A welding gun's body, about 50 kg, swings 2° on a pivot pin between two upright brackets. Design the right-hand one. Datum: pivot axis, y backward, z up, x outward from the bracket's inner face.

- Pivot pin: 30 mm, with a head of 38 × 4 mm that may not stand out beyond x 25.4. The pin must not turn; for a set screw it has a seat of 9 mm, 2 mm deep, that faces up at x 12.7.
- Deck at z −115: M10 screws from below at y −42 and 48, 8 mm dowels at y −20 and 18, all at x 12.7.
- At x 12.7, z −93, a 20 mm air piston pushes forward on a cross pin whose rear face is at y −132. The piston is 44.6 mm long and moves back 3.3 mm. It gets 6 bar through a G1/8 fitting from outside.
- A copper bar passes over the front. At its lowest, its underside runs from y −70, z 3 to y −39, z 17.
- A hose hook sits at z −33, y 52, on two M5 screws at x 6.2 and 19.2.
- Weld shop, all robot attitudes. 300 a year.

The bracket also has to be an air cylinder, so I mill it from 25.4 mm aluminium and bore the cylinder straight into its foot. The 20 mm bore leaves walls of 2.7 mm, where 6 bar causes about 2 MPa.

The bore runs from the front face at y −126 to y −84. The piston's end rests at −87.4, so it has its 3.3 mm of travel. An 8 mm airway leads on to the G1/8 port in the outer face.

Round the pivot the outline is a 36 mm radius. In front of it the edge dips to a waist, which leaves 6 mm under the copper bar. Behind it a flat shoulder at z −33 carries the hook.

The pin's head sits in a 39 mm recess, 4 mm deep. An M8 hole from the top takes a set screw that stops the pin turning. In the foot, one dowel enters a round hole and the other a slot, so their spacing need not be exact.

CAD program (build123d, mm):

```python
"""Right cheek."""

from math import acos, atan2, cos, degrees, hypot, radians, sin, tan
from typing import NamedTuple
from build123d import *

T1 = 25.4
PIVOT_Z = 405
CROSS_PIN = (-140, -93)
PIN_D = 30
PLATE_R = 36
PIN_HEAD_D = 38
PIN_HEAD_T = 4
SLIP, DOWEL_SLOT = 0.02, 1  # play of a dowel across its slot, and along it
DECK_Z = 290
CHEEK_NOSE, CHEEK_BACK, CHEEK_FOOT, CHEEK_SHOULDER = -126, 64, DECK_Z - PIVOT_Z, -33
EQ_BORE = 20
EQ_DEPTH = 42
EQ_PORT_Y = -64
HOOK_Y = 52
LEFT = (-1, 0, 0)
BACK = (0, 1, 0)
UP = (0, 0, 1)
DOWN = (0, 0, -1)
M5 = (5, 0.8)
M8 = (8, 1.25)
M10 = (10, 1.5)
G1_8 = (9.728, 0.907)
POINT, LEAD_IN = tan(radians(31)), 0.5


class Holes(NamedTuple):
    """Like holes, each entered at its spot along way. core is the drill that goes first, and core_depth how far; along is the way that a slot runs."""
    kind: str
    spots: list
    way: tuple
    d: float
    depth: float
    through: bool = False
    pitch: float = 0
    core: float = 0
    core_depth: float = 0
    sink: tuple = (0, 0)
    lead: float = LEAD_IN
    along: tuple = ()


def drilled(spots, way, d, depth, through=False):
    return Holes("drill", spots, way, d, depth, through)


def tapped(spots, way, thread, depth, through=False, core_depth=0):
    d, pitch = thread
    return Holes("tap", spots, way, d, depth, through, pitch, round(d - pitch - 0.01, 1) if d != 8 else 6.8, core_depth or round(depth + 2.5 * pitch, 1))


def reamed(spots, way, d, depth, through=False):
    return Holes("ream", spots, way, d, depth, through, 0, round(d - (0.2 if d <= 13 else 0.5), 1), depth + 1)


def bored(spots, way, d, depth, through=False):
    return Holes("bore", spots, way, d, depth, through)


def slotted(spots, way, d, depth, along):
    """Takes the second dowel of a pair: it sets the angle, and leaves the dowels' distance free."""
    return Holes("slot", spots, way, d + SLIP, depth, along=along)


def recessed(spots, way, d, depth, through=False):
    return Holes("recess", spots, way, d, depth, through)


def cut_slots(h):
    """Short slots with a lead-in."""
    with BuildPart(mode=Mode.PRIVATE) as tool:
        for width, depth, taper in ((h.d, h.depth, 0), (h.d + 2 * h.lead, h.lead, 45)):
            with BuildSketch():
                SlotCenterToCenter(DOWEL_SLOT, width)
            extrude(amount=depth, taper=taper)
    with Locations(*[Plane(spot, x_dir=h.along, z_dir=h.way) for spot in h.spots]):
        add(tool.part, mode=Mode.SUBTRACT)


def cut(holes):
    """Takes the holes out of the part that is being built."""
    for h in holes:
        if h.kind == "slot":
            cut_slots(h)
            continue
        r, end = h.d / 2, h.depth + (0.5 if h.through else 0)
        wall = [(r, 0)]
        if h.sink[1]:
            wall = [(h.sink[0] / 2, 0), (h.sink[0] / 2, h.sink[1]), (r, h.sink[1])]
        elif h.kind in ("ream", "bore") and h.lead:
            wall = [(r + h.lead, 0), (r, h.lead)]
        wall.append((r, end))
        if h.through or h.kind in ("bore", "recess") and not h.core:
            wall.append((0, end))
        elif h.core:
            wall += [(h.core / 2, end), (h.core / 2, h.core_depth), (0, h.core_depth + POINT * h.core / 2)]
        else:
            wall.append((0, end + POINT * r))
        with BuildPart(mode=Mode.PRIVATE) as tool:
            turn((0, 0), *wall)
        with Locations(*[Plane(spot, z_dir=h.way) for spot in h.spots]):
            add(tool.part, mode=Mode.SUBTRACT)


def outline(*corners, mode=Mode.ADD):
    """Adds a polygon to the open sketch; a third number rounds that corner."""
    with BuildSketch(mode=Mode.PRIVATE) as shape:
        Polygon(*[c[:2] for c in corners], align=None)
        for x, y, *radius in corners:
            if radius:
                fillet(shape.vertices().sort_by_distance((x, y, 0))[0], radius[0])
    add(shape.sketch, mode=mode)


def turn(*corners, mode=Mode.ADD):
    """Revolves a half section of (radius, z) corners about Z."""
    with BuildSketch(Plane.XZ, mode=Mode.PRIVATE) as section:
        outline(*corners)
    revolve(section.sketch, Axis.Z, mode=mode)


def polar(r, angle, centre=(0, 0)):
    return centre[0] + r * cos(radians(angle)), centre[1] + r * sin(radians(angle))


def tangent(point, r, side, centre=(0, 0)):
    """Where a line from point touches the circle; side 1 is anticlockwise from the point."""
    dy, dz = point[0] - centre[0], point[1] - centre[1]
    return polar(r, degrees(atan2(dz, dy) + side * acos(r / hypot(dy, dz))), centre)


def handed(holes, hand):
    """The same holes on the piece of the other hand, if hand is -1."""
    return {name: h._replace(spots=[(hand * x, y, z) for x, y, z in h.spots], way=(hand * h.way[0], *h.way[1:])) for name, h in holes.items()}


CHEEK_SCREW_Y = (-42, 48)
CHEEK_DOWEL_Y = (-20, 18)
CHEEK = dict(
    head=recessed([(T1, 0, 0)], LEFT, PIN_HEAD_D + 1, PIN_HEAD_T),
    pivot=bored([(T1 - PIN_HEAD_T, 0, 0)], LEFT, PIN_D, T1 - PIN_HEAD_T, True),
    port=tapped([(T1, EQ_PORT_Y, CROSS_PIN[1])], LEFT, G1_8, 7, core_depth=13),
    piston=bored([(T1 / 2, CHEEK_NOSE, CROSS_PIN[1])], BACK, EQ_BORE, EQ_DEPTH),
    airway=drilled([(T1 / 2, CHEEK_NOSE + EQ_DEPTH, CROSS_PIN[1])], BACK, 8, EQ_PORT_Y - CHEEK_NOSE - EQ_DEPTH + 3),
    screws=tapped([(T1 / 2, y, CHEEK_FOOT) for y in CHEEK_SCREW_Y], UP, M10, 22),
    dowel=reamed([(T1 / 2, CHEEK_DOWEL_Y[0], CHEEK_FOOT)], UP, 8, 12),
    dowel_slot=slotted([(T1 / 2, CHEEK_DOWEL_Y[1], CHEEK_FOOT)], UP, 8, 13, BACK))
HOOK_SCREW_X = (6.2, 19.2)
RIGHT_CHEEK = CHEEK | dict(
    hook=tapped([(x, HOOK_Y, CHEEK_SHOULDER) for x in HOOK_SCREW_X], DOWN, M5, 14),
    lock=tapped([(T1 / 2, 0, PLATE_R)], DOWN, M8, PLATE_R - PIN_D / 2 + 1, True))
CHEEK_HOLES = {1: RIGHT_CHEEK, -1: handed(CHEEK, -1)}
holes = None
hand = 1
holes = holes

knee = (-52, -16)
with BuildPart() as p:
    with BuildSketch(Plane.YZ):
        outline(tangent(knee, PLATE_R, -1), (*knee, 40), (-98, -46, 10), (CHEEK_NOSE, -78, 3), (CHEEK_NOSE, CHEEK_FOOT), (CHEEK_BACK, CHEEK_FOOT),
                (CHEEK_BACK, CHEEK_SHOULDER), (PLATE_R, CHEEK_SHOULDER, 6), (PLATE_R, 0))
        Circle(PLATE_R)
    extrude(amount=hand * T1)
    cut((CHEEK_HOLES[hand] if holes is None else holes).values())

result = p.part
```
